A robot arm shows its state by a coloured light that must be visible from every side of its foot. Measured up from a ledge on the foot, the light comes through twelve evenly spaced windows, each about 32 mm wide and 2 mm high, in a wall 195 mm across. This part covers them and spreads their light into an even line. Below the ledge the foot is 200 mm across; 3.5 mm above it a rubber band begins, also 200 mm across, and the part should lie flush between the two. It carries no load, but hands, dust and hose spray reach it. We need 1,000 a year.

Twelve separate windows would show as twelve spots, so the ring is opal polycarbonate, which scatters the light along its length and bears knocks. Opal alone does not turn twelve windows into an even line: about 19 mm of solid wall stands between neighbours, and light cannot spread nearly 10 mm sideways in a ring 2.2 mm thick, so twelve bright bars would show with dim gaps between them. The foot's designer is therefore asked for thirty-six windows instead, still 2 mm high, 15 mm wide at the wall's outer face and 10 mm at its inner face, and the lamp board's designer for a lamp behind each. That leaves 2 mm of wall between them outside, narrow enough for the ring to bridge, and 5 mm inside. Before the ring is made, the strength of the foot's wall must be worked out again for that cut, and a lit sample must show that the line is even. It fills the 3.5 mm between ledge and band. The outside is 200.1 mm at the bottom and 199.9 mm at the top, flush to within 0.05 mm a side when the ring is centred.

The bore leaves 0.3 to 0.35 mm round the 195 mm wall. The ring could thus sit 0.3 mm to one side and stand proud there, so three strips of clear film, 0.25 mm thick and 1 mm wide, laid along the wall above the windows, centre it while the silicone sets. They go on the wall when the ring is fitted and are no part of the moulding. Clear silicone fills that gap and the windows behind it, so it bonds the ring and keeps water out without blocking the light. About 2.2 mm of wall remains.

Injection moulding gives the closed ring in one shot. The outside narrows toward the top and the bore widens toward the bottom, so cavity and core pull apart at the bottom face. The section is a plain band: the silicone holds it, and clips would cast shadows.

CAD program (FreeCAD, mm):

```python
"""Light ring. Opal, so that it spreads the light of the foot's windows all round (thirty-six are asked for, in place of twelve); centred by three strips of film and bedded in clear silicone, which also fills the windows."""

import FreeCAD as App
import Part
from FreeCAD import Vector

LARGE_SEAM = {"r": 100, "seat": 97.5}
LIGHT_RING = 3.5

outside = Part.makeCone(LARGE_SEAM["r"] + 0.05, LARGE_SEAM["r"] - 0.05, LIGHT_RING)
inside = Part.makeCone(LARGE_SEAM["seat"] + 0.35, LARGE_SEAM["seat"] + 0.3, LIGHT_RING)

result = outside.cut(inside)
Part.show(result)
```
